- Purpose: shuts the blind end of a 63 mm air cylinder at 10 bar and passes the piston's end blows into the housing.
- Datum: the housing's rear face, depths inward.
- Housing: 67 mm entry, shoulder at 8.2 mm, 65 mm seat beyond. The retaining clip occupies 4.5 to 7.0 mm, and its lugs close in to 51.6 mm diameter during fitting.
- Piston: its face comes to rest at 19 mm. A rod end with an M10 nut, 18.5 mm over the corners, sticks out of it to a depth of 6 mm. A hard stop brings all this 1.2 mm nearer.
- Soft ring for the piston to land on: base at 13 mm, bead bore 32.8 mm, bead height 2.2 mm.
- Sealing: O-ring 62 x 1.5.
- Blow: 9.1 kN, estimated.
- Nothing may project from the rear face, where a plate can be bolted.
- Needed: 1,500 a year.

The nut decides the inside. A blind pocket 24 mm wide and 13 mm deep swallows it, with its floor 4 mm from the datum. That leaves 2 mm behind the rod end, and 0.8 mm in a hard stop. The floor is 3.5 mm thick; as a clamped disc at 10 bar it sees 0.75 x 12² / 3.5² = 9 MPa.

The pocket is round like the rest, so the cap is turned from 6061-T6 bar and anodised. The outer face sits 0.5 mm under the housing's, clear of any plate.

Blows leave through the retaining clip. The 44 mm boss inside the clip therefore rises from a 3 mm radius, which the squeezed lugs still clear by 0.8 mm. The flange is only 1 mm thick where it stands out past the seat, and a 0.5 mm chamfer keeps the clip from loading the very edge.

The landing ring snaps over a 34 mm barb into a neck 2.5 mm wide.

The part in FreeCAD (millimetres):

```python
"""Rear cap. z = 0 is its outer face, 0.5 mm inside the housing's rear face; z runs inward."""

import math
import FreeCAD as App
import Part
from FreeCAD import Vector

PLAY = 0.1  # off a cap or spigot that drops into its place
END_PLAY = 0.2  # lets a retaining ring snap in behind what it holds
LEAD = 0.5  # lead-in of seats and spigots
LEAD_ANGLE = 30
ENTRY_D, ENTRY_DEPTH = 67, 8.2  # the cap's O-ring passes the circlip's groove untouched
SEAT_D = 65
CLIP_T = 2.5
CLIP_EDGE = 4.5
WALL = 13  # from each end of the body to its cap's inner face
CAP_SINK = 0.5  # keeps the caps under the body's end faces
CAP_O_ROOT, CAP_O_W, CAP_O_LAND = 62.7, 2, 1.2  # the ring is stretched by 1% onto this root and squeezed by 23%
CAP_BOSS_D = 44  # stands through the circlip
CAP_ROOT_R = 3  # at the boss's foot, where each blow on the buffer bends the cap
CAP_RELIEF = 0.5  # chamfer that moves the circlip's bearing in from the thin flange's rim
CAP_NOSE, CAP_NOSE_L = 0.25, 0.7
BARB_D, BARB_H, BARB_LEAD, NECK_D, NECK_W = 34, 4, 0.6, 32.8, 2.5  # holds the buffer
NUT_ROOM_D, NUT_ROOM = 24, 13
LEAD_SLOPE = 1 / math.tan(math.radians(LEAD_ANGLE))
CAP_T = WALL - CAP_SINK
CAP_BACK, CAP_FLANGE = CLIP_EDGE + CLIP_T - CAP_SINK, ENTRY_DEPTH - END_PLAY - CAP_SINK
REAR_CAP_L = CAP_T + BARB_H


def half_section(points):
    """The section of a round piece or hole, from (radius, z) corners."""
    corners = [Vector(r, 0, z) for r, z in points]
    return Part.Face(Part.makePolygon(corners + corners[:1]))


def groove_sections(grooves):
    """Outside grooves, each from its root diameter, lower z and width."""
    sections = []
    for root, z, width in grooves:
        inner, outer = root / 2, root / 2 + SEAT_D
        sections.append(half_section([(inner, z), (outer, z), (outer, z + width), (inner, z + width)]))
    return sections


def revolve(section):
    return section.revolve(Vector(0, 0, 0), Vector(0, 0, 1), 360)


FLANGE_R, CAP_R = (ENTRY_D - PLAY) / 2, (SEAT_D - PLAY) / 2
CAP_OUTER_SIDE = [(CAP_BOSS_D / 2 - LEAD, 0), (CAP_BOSS_D / 2, LEAD), (CAP_BOSS_D / 2, CAP_BACK), (FLANGE_R - CAP_RELIEF, CAP_BACK), (FLANGE_R, CAP_BACK + CAP_RELIEF)]
CAP_INNER_SIDE = [(FLANGE_R, CAP_FLANGE), (CAP_R, CAP_FLANGE), (CAP_R, CAP_T - CAP_NOSE_L), (CAP_R - CAP_NOSE, CAP_T),
                  (BARB_D / 2, CAP_T), (BARB_D / 2, CAP_T + BARB_H - BARB_LEAD * LEAD_SLOPE), (BARB_D / 2 - BARB_LEAD, CAP_T + BARB_H)]
CAP_GROOVES = [(CAP_O_ROOT, CAP_T - CAP_O_LAND - CAP_O_W, CAP_O_W), (NECK_D, CAP_T, NECK_W)]  # for the O-ring and the buffer


def boss_foot(cap):
    circles = [e for e in cap.Edges if isinstance(e.Curve, Part.Circle) and abs(e.CenterOfMass.z - CAP_BACK) < 1e-4]
    return min(circles, key=lambda e: e.Curve.Radius)


cap = revolve(half_section([(0, 0), *CAP_OUTER_SIDE, *CAP_INNER_SIDE, (0, REAR_CAP_L)]))
cap = cap.makeFillet(CAP_ROOT_R, [boss_foot(cap)])
for section in groove_sections(CAP_GROOVES):
    cap = cap.cut(revolve(section))
cap = cap.cut(Part.makeCylinder(NUT_ROOM_D / 2, NUT_ROOM, Vector(0, 0, REAR_CAP_L - NUT_ROOM)))

result = cap
Part.show(result)
```
